This part is the tilting head of a pilot's camera in a dry, clear tube of 92 mm bore: it joins a webcam behind it, a light board in front of it and two aiming lasers to a pair of swinging arms. From the middle of the part, all at mid-height, the webcam has a 14 mm lens barrel at 0 and M2 screws at ±24.5 mm, the arms have tabs 3 mm thick and 12 mm high centred at ±40 mm, the 6 mm lasers sit at ±46 mm and must be aimed parallel, and the light board, 138 × 30 mm, is screwed at ±63 mm with M2; its wires are soldered to its back 12 mm above the middle, up to 20 mm to either side. The head weighs about 50 g, swings 60° each way about an axis 14 mm behind the part's back and 18 mm ahead of the tube's axis, and is built 30 times a year.

Everything mounts square to one plane, so a single flat plate will do: 3 mm acrylic, laser cut, with the arms cemented in.

- It has the light board's outline, 138 × 30 mm with 2 mm corners, and backs the board over its whole length. Its front corners swing at 22.7 mm and reach 40.7 mm from the tube's axis, inside the 46 mm radius.
- The arm slots are 3.4 × 12.4 mm, 0.4 mm over the tabs. That takes only part of the spread in sheet thickness: cast 3 mm acrylic is sold to ±0.7 mm, so a tab may come 3.7 mm thick. The arms must be cut from sheet that measures 3.3 mm at most.
- The laser holes are 6.3 mm, so the lasers can be aimed while their glue sets. Only 1.15 mm remains between each of them and its arm slot, which I accept at this load.
- A notch in the top edge, 48 mm wide and 5 mm deep, lets the wires reach their pads.
- The lens hole is 14.4 mm and the M2 holes are 2.2 mm.

The part in CadQuery (millimetres):

```python
"""Platform."""

import cadquery as cq

SIDES = (1, -1)  # port, starboard
SHEET = 3
PLAY = 0.4  # of a tab in its slot: for the cut, and for cast sheet that measures up to 3.3
M2_HOLE = 2.2
LIGHT_BOARD = (138, 30)
LENS_D, LASER_X, LASER_D, WEBCAM_SCREW_X, LIGHT_SCREW_X = 14, 46, 6, 24.5, 63
ARM_X = 38.5
ARM_TAB = 12

leads_notch = (
    cq.Workplane("XY", origin=(0, LIGHT_BOARD[1] / 2, 0))
    .box(48, 10, SHEET, centered=(True, True, False))
    .edges("|Z")
    .fillet(1.5)
)

platform = (
    cq.Workplane("XY")
    .box(*LIGHT_BOARD, SHEET, centered=(True, True, False))
    .edges("|Z")
    .fillet(2)
    .faces(">Z")
    .workplane(origin=(0, 0, SHEET))
    .hole(LENS_D + PLAY)
    .cut(leads_notch)  # the leads reach the light board here
    .rarray(2 * ARM_X + SHEET, 1, 2, 1)
    .rect(SHEET + PLAY, ARM_TAB + PLAY)
    .cutThruAll()
    .rarray(2 * LASER_X, 1, 2, 1)
    .hole(LASER_D + 2 * 0.15)  # the lasers are aimed parallel while their glue sets
    .pushPoints([(s * x, 0) for s in SIDES for x in (WEBCAM_SCREW_X, LIGHT_SCREW_X)])
    .hole(M2_HOLE)
)

result = platform
```
